- Closes a microplate bucket; users must see the plates through it. Datum: bucket deck, z = 0, bucket centre.
- Bucket: opening 128.4 × 86.2 mm. End crowns start at |x| = 71.2, over |y| < 13.5. Plate stack ends at z = −7.2; tray handles reach |x| = 65.5, z = 12.5. The lid must find its place from 2.5 mm aside.
- Gasket: 2.4 mm back, 3 mm over its barbs, roof at z = 2.9. Line 137.2 × 92.6 mm, stepping in 2 mm for |x| < 17.5.
- Bail: U frame, inside |x| = 68.9, |y| = 43.65, resting at z = 4.1. It turns 105° about y at z = 12, on 10 mm eyes with an 11.8 mm cup outboard of |y| = 46.35 and a 3.3 mm keyway that lines up at 70° open. The bar's inner face leans in by 1° up to its top at z = 12. Each arm slopes 5° down to the bar and has a heel, parallel to it and 5.3 mm above the pivot, to stop on. It must click shut and stop when open.
- Hooks pull down with 20 to 85 N in all.
- Ethanol, autoclave at 121 °C; 3,000 a year.

A clear window that survives 121 °C and ethanol points to PEI, injection moulded. The wall is 2.2 mm with 1.5° of draft, and the roof is a shallow arch of 330 mm radius, gated in the middle.

The 4 mm high rim carries the gasket's channel, 2.6 × 2.8 mm. Skirts 42 mm long drop into the opening with 0.2 mm of play. Tapered fins below them lead the lid in from the side. They do so from 2.5 mm across the bucket, but not along it: there the lid's mouth, at |x| = 66.3, clears the tray's handles by only 0.8 mm, 1.7 mm short of the need, and by itself would land on them when set further off. So four ribs hang from the roof between the handles, whose inner faces are at |x| = 64.7. The ribs are 1.3 mm thick and 10 mm long at the roof, with 0.5° of draft, and stand at |y| = 18 to miss the handles' slots. Their outer edges lean in to |x| = 64.1. They end 4 mm below the mouth, still 3.3 mm above the plates, and their lowest 2.8 mm taper in to |x| = 61.8. So they enter from 2.5 mm off, even with the tray 0.3 mm aside, and bring the lid to within 0.6 mm of the handles' middle before its walls reach them. The end walls must stay where they are: if they moved out, the bucket's crowns would have to give up metal over the pins that carry it.

Side cores form two 9.8 mm bosses for the bail. They are hollow, with 1.5 mm walls, to avoid sink marks, and gussets behind them take the hooks' pull into the roof. A key on each boss, 3 mm wide and 0.8 mm high, lets the eye on or off only at 70°.

A ridge of 1.5 mm radius overlaps the bail's cross bar by about 0.45 mm and gives the click. It overhangs the end wall by 1 mm, so that end needs a side core too. Lugs beside the bosses stop the bail at 105°.

CAD program (build123d, mm):

```python
"""Lid. Here the bucket's deck is at z = 8.5, not at z = 0 as in the brief."""

from math import cos, hypot, radians, sin, sqrt, tan
from build123d import *

EDGE = 0.5
DECK_Z = 8.5
NEST_W = 86.2
PIVOT_Z = 20.5
TRACK_X, TRACK_Y, TRACK_R, JOG_Y, JOG_FROM, JOG_TO = 68.6, 46.3, 7, 44.3, 17.5, 22
CHANNEL_W, CHANNEL_H = 2.6, 2.8
LID_Z, RIM_H, RIM_OUT = DECK_Z + 0.1, 4, 2.3
LID_X, LID_Y, LID_R, LID_T, LID_DRAFT = 68.5, 43.5, 6, 2.2, 1.5
ROOF_Z, ROOF_R, ROOF_EDGE = 31, 330, 3
SKIRT_L, SKIRT_H, SKIRT_LAND, SKIRT_PLAY = 42, 2.6, 1.4, 0.2
FIN_H, FIN_Y, FIN_ANGLE = 4, 40.2, 38  # the gussets end in fins that lead in a lid set 2.5 mm aside in y
PILOT_X, PILOT_TIP_X, PILOT_LEAD, PILOT_Y, PILOT_L, PILOT_T = 64.25, 61.8, 3, 18, 10, 1.3  # ribs between the tray's handles do so in x
BOSS_D, BOSS_Y, BOSS_T, RIB_T, GUSSET_T, GUSSET_L = 9.8, 48, 1.5, 1.6, 1.8, 16
KEY_W = 3
KEY_H = 0.8
KEY_Y = 46.5
DIMPLE_D, DIMPLE_H, GATE_D = 12, 0.5, 5
MARK_D, MARK_X, MARK_Y = 6, (-59, -13, 13, 59), 35.5
BEAD_R, BEAD_L, BEAD_CATCH, BEAD_Z = 1.5, 3, 0.3, 21.7  # a low ridge, which bears along a line and wears no groove in the bail
STOP_L, STOP_W, STOP_AT, STOP_Y = 6, 2.6, 9, 45.8
BAIL_X = 68.9
DRAFT = 1
ARM_UP = 4.5
ARM_SLOPE = 5
BAIL_OPEN = 105
HEEL_H = 0.8
UP = (Align.CENTER, Align.CENTER, Align.MIN)


def all_round(quarter):
    """The points of a quarter (x, y > 0, anticlockwise) and of its three mirror images."""
    half = quarter + [(-x, y) for x, y in reversed(quarter)]
    return half + [(-x, -y) for x, y in half]


def corners(sketch, x, y):
    """The vertices of a sketch at (+-x, +-y)."""
    return sketch.vertices().filter_by(lambda v: hypot(abs(v.X) - x, abs(v.Y) - y) < 0.01)


def track(out):
    """The gasket's line, moved outward by out. It steps in at the middle of each long side to pass the hook."""
    with BuildSketch() as plan:
        Polygon(*all_round([(TRACK_X, TRACK_Y), (JOG_TO, TRACK_Y), (JOG_FROM, JOG_Y)]), align=None)
        fillet(corners(plan, TRACK_X, TRACK_Y), TRACK_R)
        fillet(corners(plan, JOG_TO, TRACK_Y) + corners(plan, JOG_FROM, JOG_Y), TRACK_R / 2)
        if out:
            offset(amount=out)
    return plan.sketch


def dome(inset):
    """The lid's drafted walls and arched roof as a solid, inset from the outside."""
    with BuildPart() as body:
        with BuildSketch(Plane.XY.offset(LID_Z)):
            RectangleRounded(2 * (LID_X - inset), 2 * (LID_Y - inset), LID_R - inset)
        extrude(amount=ROOF_Z, taper=LID_DRAFT)
        with BuildSketch(Plane.XZ), Locations((0, ROOF_Z - ROOF_R)):
            Circle(ROOF_R - inset)
        extrude(amount=2 * LID_Y, both=True, mode=Mode.INTERSECT)
        fillet(body.faces().sort_by(Axis.Z)[-1].edges(), ROOF_EDGE - inset)
    return body.part


def ceiling(x):
    return ROOF_Z - ROOF_R + sqrt((ROOF_R - LID_T) ** 2 - x ** 2)


def arm_top(along, above, turn=0):
    """(x, z) of a point along and above the top edge of the bail's arm, with the bail raised by turn."""
    a = radians(turn - ARM_SLOPE)
    return along * cos(a) - (ARM_UP + above) * sin(a), PIVOT_Z + along * sin(a) + (ARM_UP + above) * cos(a)


wall_y, skirt_y = LID_Y - LID_T, NEST_W / 2 - SKIRT_PLAY
with BuildPart() as lid:
    add(dome(0))
    extrude(Plane.XY.offset(LID_Z) * track(RIM_OUT), amount=RIM_H, taper=DRAFT)
    # hollow, keyed bosses for the bail, and the lugs that stop it when open
    for side in (1, -1):
        root = Plane.XZ.offset(side * (wall_y + 0.5))
        with BuildSketch(root), Locations((0, PIVOT_Z)):
            Circle(BOSS_D / 2)
        extrude(amount=side * (BOSS_Y - wall_y - 0.5), taper=DRAFT)
        with BuildSketch(Plane.XZ.offset(side * BOSS_Y)), Locations((0, PIVOT_Z)):
            Circle(BOSS_D / 2 - BOSS_T)
            Rectangle(RIB_T, BOSS_D, mode=Mode.SUBTRACT)
        extrude(amount=-side * (BOSS_Y - LID_Y), taper=DRAFT, mode=Mode.SUBTRACT)
        with BuildSketch(Plane.XZ.offset(side * KEY_Y)), Locations((0, PIVOT_Z + BOSS_D / 2)):
            Rectangle(KEY_W, 2 * KEY_H)
            with Locations((0, -BOSS_D / 2)):
                Circle(BOSS_D / 2 + KEY_H, mode=Mode.INTERSECT)
        extrude(amount=side * (BOSS_Y - KEY_Y))
        with BuildSketch(root), Locations(arm_top(STOP_AT, HEEL_H + STOP_L / 2, BAIL_OPEN)):
            Rectangle(STOP_W, STOP_L, rotation=BAIL_OPEN - ARM_SLOPE)
        extrude(amount=side * (STOP_Y - wall_y - 0.5), taper=DRAFT / 2)
    # bead over which the closing bail clicks
    with Locations((BAIL_X + BEAD_CATCH - BEAD_R, 0, BEAD_Z)):
        Cylinder(BEAD_R, BEAD_L, rotation=(90, 0, 0))
    add(dome(LID_T), mode=Mode.SUBTRACT)
    with BuildSketch(Plane.XY.offset(LID_Z)):
        add(track(CHANNEL_W / 2))
        add(track(-CHANNEL_W / 2), mode=Mode.SUBTRACT)
    extrude(amount=CHANNEL_H, taper=DRAFT, mode=Mode.SUBTRACT)
    # the rim is cored out along its long sides, but for the skirts that drop into the nest
    with BuildSketch(Plane.XY.offset(LID_Z)), GridLocations(LID_X - LID_R + JOG_TO, 0, 2, 1):
        RectangleRounded(LID_X - LID_R - JOG_TO, 2 * (TRACK_Y - RIM_OUT), 1)
    extrude(amount=RIM_H - LID_T, taper=DRAFT, mode=Mode.SUBTRACT)
    with BuildSketch(Plane.XY.offset(LID_Z)):
        Rectangle(SKIRT_L, 2 * skirt_y)
        Rectangle(SKIRT_L, 2 * wall_y, mode=Mode.SUBTRACT)
    extrude(amount=-SKIRT_H, taper=DRAFT)
    # gussets behind the bosses run down into the fins, which share their lead-in with the skirts
    top, tip = ROOF_Z - LID_T + EDGE, LID_Z - FIN_H
    with BuildPart():
        with BuildSketch(Plane.XY.offset(top)):
            Rectangle(GUSSET_T, 2 * wall_y + LID_T)
        extrude(amount=tip - top, taper=DRAFT / 2)
        with BuildSketch(Plane.YZ):
            edge = [(FIN_Y, tip), (FIN_Y - (PIVOT_Z - tip) * tan(radians(DRAFT)), PIVOT_Z), (wall_y - GUSSET_L, ROOF_Z)]
            Polygon(*edge, *[(-y, z) for y, z in reversed(edge)], align=None)
        extrude(amount=GUSSET_T, both=True, mode=Mode.SUBTRACT)
    with BuildSketch(Plane.YZ):
        Polygon((skirt_y - (FIN_H - SKIRT_LAND) * tan(radians(FIN_ANGLE)), tip), (skirt_y, tip), (skirt_y, LID_Z - SKIRT_LAND), align=None)
        mirror(about=Plane.YZ)
    extrude(amount=SKIRT_L, both=True, mode=Mode.SUBTRACT)
    # ribs that hang from the roof and pass just inside the tray's handles
    roof = ceiling(PILOT_X - PILOT_L) + 0.2
    with BuildPart():
        with BuildSketch(Plane.XY.offset(roof)), GridLocations(2 * PILOT_X - PILOT_L, 2 * PILOT_Y, 2, 2):
            Rectangle(PILOT_L, PILOT_T)
        extrude(amount=tip - roof, taper=DRAFT / 2)
        with BuildSketch(Plane.XZ):
            Polygon((PILOT_TIP_X, tip), (PILOT_X, tip), (PILOT_X, tip + PILOT_LEAD), align=None)
            mirror(about=Plane.YZ)
        extrude(amount=LID_Y, both=True, mode=Mode.SUBTRACT)
    # ejector pads, gate dimple
    with Locations(*[(x, y, ceiling(abs(x) + MARK_D / 2) - 0.1) for x in MARK_X for y in (MARK_Y, -MARK_Y)]):
        Cylinder(MARK_D / 2, LID_T, align=UP)
    with Locations((0, 0, ROOF_Z - DIMPLE_H)):
        Cylinder(DIMPLE_D / 2, DIMPLE_H, align=UP, mode=Mode.SUBTRACT)
        Cylinder(GATE_D / 2, DIMPLE_H, align=UP)

result = lid.part
```
